- One of two small diving planes on the sail of a model submarine. The owner sets their angle by hand, and a friction joint inside the sail holds it.
- Datum: the planes' axis where it crosses the boat's middle plane; y runs outboard.
- Rod: ground, 2.96 mm, along the axis and ending at y = 27.8. Its last 16.3 mm has a flat 1 mm from the axis, facing aft. The plane is fixed to it for good.
- Sail: its side reaches y = 11.3 where the plane sweeps past, ±20°.
- Hull below: 55 mm in radius. A plane that stands far outside it gets knocked.
- Torque at the joint: 0.02 N m.
- Fresh and pool water.
- 2,000 a year, port and starboard.

Two thousand planes a year suit one ABS mould, provided one piece serves both sides. The section is therefore symmetrical about its chord, where the mould parts, and the rod's flat faces aft on either side.

The root stands at y = 11.8, half a millimetre off the sail through the whole swing. The tip ends at y = 56.5, only 1.5 mm outside the hull, and its leading corner is rounded to 3 mm.

The chord falls from 44 to 30 mm and the thickness from 5.4 to 3 mm. The thickest place lies close to the axis, because the socket needs it there: a 3.1 mm D-shaped hole, 16 mm deep, leaves 1.15 mm of wall at the root and 0.7 mm at its end. The flat carries the 0.02 N m, so the glue only has to keep the plane from sliding off.

The part in build123d (millimetres):

```python
"""Sail plane."""

from build123d import *

HULL_R = 55
GLUE_GAP = 0.1
FOIL_NOSE = 0.3  # share of the chord ahead of the thickest place
PLANE_X = 665
PLANE_ROOT_Y, PLANE_TIP_Y = 11.8, 56.5
PLANE_ROOT, PLANE_TIP, PLANE_CORNER = (635, 679, 5.4, 1), (642, 672, 3, 0.8), 3
PLANE_SOCKET = 16
STOCK_D = 3
STOCK_FLAT = 1


def foil(plane, sizes, side=0, origin=0):
    """A foil section, or its half on one side: an elliptic nose and an arc to the land. The plane's x = 0 lies at station origin."""
    tail, nose, half, land = sizes[0] - origin, sizes[1] - origin, sizes[2] / 2, sizes[3] / 2
    thickest = nose - FOIL_NOSE * (nose - tail)
    with BuildSketch(plane) as section:
        with BuildLine():
            EllipticalCenterArc((thickest, 0), nose - thickest, half, start_angle=0 if side > 0 else -90, arc_size=90 if side else 180)
            for way in (side,) if side else (1, -1):
                TangentArc((thickest, way * half), (tail, way * land), tangent=(-1, 0))
            if side:
                Polyline((tail, side * land), (tail, 0), (nose, 0))
            else:
                Line((tail, -land), (tail, land))
        make_face()
    return section.sketch


def d_section(plane, d, flat):
    """A round with one flat, on the plane's +x side."""
    with BuildSketch(plane) as section:
        Circle(d / 2)
        with Locations((flat, 0)):
            Rectangle(d, d, align=(Align.MIN, Align.CENTER), mode=Mode.SUBTRACT)
    return section.sketch


def span_plane(y):
    """The plane of a foil section at y along the span."""
    return Plane((0, y, 0), (1, 0, 0), (0, -1, 0))


corners = [(sizes[1] - PLANE_X + 0.05, y) for y, sizes in ((PLANE_ROOT_Y, PLANE_ROOT), (PLANE_TIP_Y, PLANE_TIP))]
with BuildPart() as plane:
    loft([foil(span_plane(y), sizes, origin=PLANE_X) for y, sizes in ((PLANE_ROOT_Y, PLANE_ROOT), (PLANE_TIP_Y, PLANE_TIP))], ruled=True)
    with BuildSketch() as plan:  # rounds the tip's leading corner
        Polygon(*corners, (-HULL_R, PLANE_TIP_Y), (-HULL_R, 0), (corners[0][0], 0), align=None)
        fillet(plan.vertices().sort_by_distance((*corners[1], 0))[0], PLANE_CORNER)
    extrude(amount=PLANE_ROOT[2], both=True, mode=Mode.INTERSECT)
    extrude(d_section(Plane((0, PLANE_ROOT_Y, 0), (-1, 0, 0), (0, 1, 0)), STOCK_D + GLUE_GAP, STOCK_FLAT + GLUE_GAP / 2), amount=PLANE_SOCKET, mode=Mode.SUBTRACT)

result = plane.part
```
